Four rails of 20 x 20 x 2 mm angle form the rectangular top ring of a kiosk robot's body, about 500 x 385 mm, and their mitred ends stand 0.7 mm apart at the corners. A part under each corner must join them and keep the ring square when somebody pushes the frame above it with 50 N. Measured from the outer corner along each rail, the rails' 4 mm rivets come down at 32 and 56 mm, 11 mm in from the outer edge; the rails' hanging legs fill the first 2 mm inside those edges. The single robot takes four, all indoors.

The mitres carry nothing, so this plate carries the whole corner. A 50 N push that racks the ring across its longer side puts about 50 x 0.5 / 4 = 6.3 N·m into each corner. With the two rivets on a rail 24 mm apart, that is 260 N on each, which a 4 mm aluminium rivet bears.

It is a flat piece of 2 mm aluminium 5052-H32, laser-cut. The legs reach 68 mm from the corner, 12 mm past the outer rivets, and a slanted edge between them braces the inside of the corner.

Its outer edges start 3 mm from the ring's corner, 1 mm clear of the rails' hanging legs, so it lies flat against their undersides. The corners are rounded to 2 mm. The holes are plain 4.1 mm, since the rivets' heads are on the other side. The shape is symmetric, so one part serves all four corners.

CAD program (CadQuery, mm):

```python
"""Corner gusset."""

import cadquery as cq

WALL = 2
LEG = 20
CORNER_GUSSET, GUSSET_RIVETS = 68, (32, 56)
RIVET_HOLE = 4.1

RING_RIVETS = [point for far in GUSSET_RIVETS for point in ((far, 11), (11, far))]

near = WALL + 1
gusset = (
    cq.Workplane("XY")
    .polyline([(near, near), (CORNER_GUSSET, near), (CORNER_GUSSET, LEG), (LEG, CORNER_GUSSET), (near, CORNER_GUSSET)])
    .close()
    .extrude(WALL)
    .edges("|Z")
    .fillet(2)
    .faces(">Z")
    .workplane(origin=(0, 0, 0))
    .pushPoints(RING_RIVETS)
    .hole(RIVET_HOLE)
)

result = gusset
```
